We need the plunger that carries a breaker's closing spring and pushes on the rocker's roller.

Measure backward from the roller's axis, with the spring charged. The roller is hardened, 18 in diameter and 8 wide with both edges chamfered 0.3, and rises and falls about 1 during the stroke. The rocker's plates stand 8.4 apart beside it, and reach up to 16.5 behind the axis at the spring's height. The spring is 32 outside and 20 inside; it gives 2.0 kN at 77 long, and its far end sits at 98. A fixed bronze sleeve guides the plunger inside the spring: its bore is 10 from 32 to 70, then 13.

The plunger moves forward 14.2 to close the breaker. The spring must go in already caged, so a 12 mm washer with an M6 screw has to catch on the sleeve's step less than 1 beyond that stroke. Indoors, greased; 2,000 a year.

One turned piece has to push, seat the spring, guide itself and cage the spring. I use C45, because it turns well and can be hardened just where the roller bears. There 2.0 kN on a line 7.4 long gives 0.418 x √(2,000 x 210,000 / (7.4 x 9)) = 1,050 MPa, so the tongue's end is induction hardened to 54 HRC.

The tongue is milled to 8 thick and passes between the rocker's plates. Its end is flat, so the roller can rise and fall on it. The collar, 32 across and 4 thick, starts at 17, just clear of the plates, and seats the spring at 21: 98 - 21 = 77 long. A step of 19 centres the spring.

The rod is ground to 9.95 for the 10 bore and ends at 85. At full stroke the sleeve's step is 70 + 14.2 = 84.2 behind the roller, so the washer catches less than 1 later. The M6 thread is 14 deep, and the spring can be caged in a press before it goes into the mechanism.

The model, in CadQuery:

```python
"""Spring plunger. Along z from the middle of the roller that its tongue bears on."""

import cadquery as cq

RUN = 0.05  # off the rod's diameter, so that it slides in its sleeve
CAM_T = 8
CAM_ROLLER_R = 9
PLUNGER_SEAT = 21
CLOSING_SPRING_D = 32
PLUNGER_END = PLUNGER_SEAT + 64
PLUNGER_TAP = 14
EDGE = 0.3

# Turned body, with both ends chamfered
plunger = (
    cq.Workplane("XY", origin=(0, 0, PLUNGER_SEAT - 4))
    .circle(CLOSING_SPRING_D / 2)
    .extrude(4)
    .faces("<Z")
    .edges()
    .chamfer(EDGE)
    .faces(">Z")
    .workplane()
    .circle(19 / 2)
    .extrude(4)
    .faces(">Z")
    .workplane()
    .circle((10 - RUN) / 2)
    .extrude(PLUNGER_END - PLUNGER_SEAT - 4)
    .faces(">Z")
    .edges()
    .chamfer(EDGE)
    .faces(">Z")
    .workplane()
    .hole(6, PLUNGER_TAP)
)

# Tongue: a round with two flats
tongue_length = PLUNGER_SEAT - 4 - CAM_ROLLER_R
tongue = (
    cq.Workplane("XY", origin=(0, 0, CAM_ROLLER_R))
    .circle(18 / 2)
    .extrude(tongue_length)
    .intersect(
        cq.Workplane("XY", origin=(0, 0, CAM_ROLLER_R))
        .rect(CAM_T, 20)
        .extrude(tongue_length)
    )
)

result = plunger.union(tongue)
```
